A tabletop robot arm turns on a fixed post in its base. Please design the post.

Datum: top of the base plate is z = 0, turning axis at x = y = 0. The plate is 6.35 mm thick with a 16 mm hole on the axis. The post holds an ISO 7379 shoulder screw: shoulder 12 x 40, thread M10 x 16, head bearing at z = 63.65. A 6001 bearing stands on the post at z = 39.65. Touch only its inner ring, 17.1 mm outside, because the outer ring and a 34 mm hub turn from that height up. A spacer between the inner rings and a second 6001 fill the 16 mm from this bearing to the screw's head.

A motor case comes as near as x = 9.1. A circuit board's edge is at x = -17.5, above z = 25.

If the arm is driven into an obstacle, the post sees 50 N m of tilt in any direction. Dry, indoors. 100 a year.

The post must stand square, centre on the plate and carry 50 N m close beside a motor. I mill it from 6061 bar in two set-ups, which leaves no joint between foot and column.

A 15.96 mm spigot centres it in the plate. The foot is 25 x 40 x 11 mm with four M4 threads, for screws from below. Tilting over its nearer long edge loads the two far screws with about 1.2 kN each.

The column is 20 x 22 mm and ends at x = 9, clear of the motor. Round the 12 mm bore its section modulus is least for a tilt toward a corner beside the motor, about 1,020 mm³, so 50 N m gives at most 49 MPa, against a yield of about 275 MPa for 6061-T6.

A 17 mm boss, 1 mm high, meets only the bearing's inner ring. The screw's shoulder enters 16 mm into a bore 16.5 mm deep. It never reaches the floor, so the head clamps the bearings' inner rings against the boss.

The part in CadQuery (millimetres):

```python
"""Axle block."""

import cadquery as cq

PLATE_T = 6.35
LEAD_IN = 0.3
SPIGOT_D = 16
SPIGOT_PLAY = 0.04
BEARINGS = {"606": (6, 17, 6), "F696": (6, 15, 5), "6801": (12, 21, 5), "6001": (12, 28, 8), "6701": (12, 18, 4), "6700": (10, 15, 3)}
BLOCK_X, BLOCK_W, BLOCK_FOOT_H = (-16, 9), 40, 11
COLUMN_X, COLUMN_W, COLUMN_TOP = (-11, 9), 22, 45
BLOCK_BOSS_D, BLOCK_BOSS_H, BLOCK_SPIGOT_H = 17, 1, 2
BLOCK_SCREWS = [(x, y) for x in (-11.5, 4.5) for y in (-15.5, 15.5)]
BASE_AXLE = dict(d=12, length=40, thread=10, thread_l=16, head_d=18, head_h=9, key=6)  # ISO 7379
LOW_BEARING_Z = COLUMN_TOP + BLOCK_BOSS_H
TOP_BEARING_Z = 62
AXLE_HEAD_Z = TOP_BEARING_Z + BEARINGS["6001"][2]
REGISTER_DEPTH = BASE_AXLE["length"] - (AXLE_HEAD_Z - LOW_BEARING_Z) + 0.5  # the shoulder stays off the floor, so the head clamps the inner rings


def rounded_block(xs, width, height):
    return (
        cq.Workplane("XY")
        .center(sum(xs) / 2, 0)
        .rect(xs[1] - xs[0], width)
        .extrude(height)
        .edges("|Z")
        .fillet(3)
    )


BLOCK_H = LOW_BEARING_Z - PLATE_T
AXLE_TAP_DEPTH = REGISTER_DEPTH + BASE_AXLE["thread_l"] + 3

foot = (
    rounded_block(BLOCK_X, BLOCK_W, BLOCK_FOOT_H)
    .faces(">Z")
    .workplane(origin=(0, 0, 0))
    .pushPoints(BLOCK_SCREWS)
    .hole(4)
)
column = rounded_block(COLUMN_X, COLUMN_W, BLOCK_H - BLOCK_BOSS_H)
boss = cq.Workplane("XY").circle(BLOCK_BOSS_D / 2).extrude(BLOCK_H)
spigot = (
    cq.Workplane("XY")
    .circle((SPIGOT_D - SPIGOT_PLAY) / 2)
    .extrude(-BLOCK_SPIGOT_H)
    .faces("<Z")
    .edges()
    .chamfer(LEAD_IN)
)

block = (
    foot.union(column)
    .union(boss)
    .union(spigot)
    .faces(">Z")
    .workplane(origin=(0, 0, 0))
    .hole(BASE_AXLE["d"], REGISTER_DEPTH)
    .faces(">Z")
    .edges(cq.selectors.RadiusNthSelector(0))
    .chamfer(LEAD_IN)
    .faces(">Z")
    .workplane(origin=(0, 0, 0))
    .hole(BASE_AXLE["thread"], AXLE_TAP_DEPTH)
    .faces(">Z")
    .workplane(origin=(0, 0, 0))
    .hole(8.5)
)

result = block
```
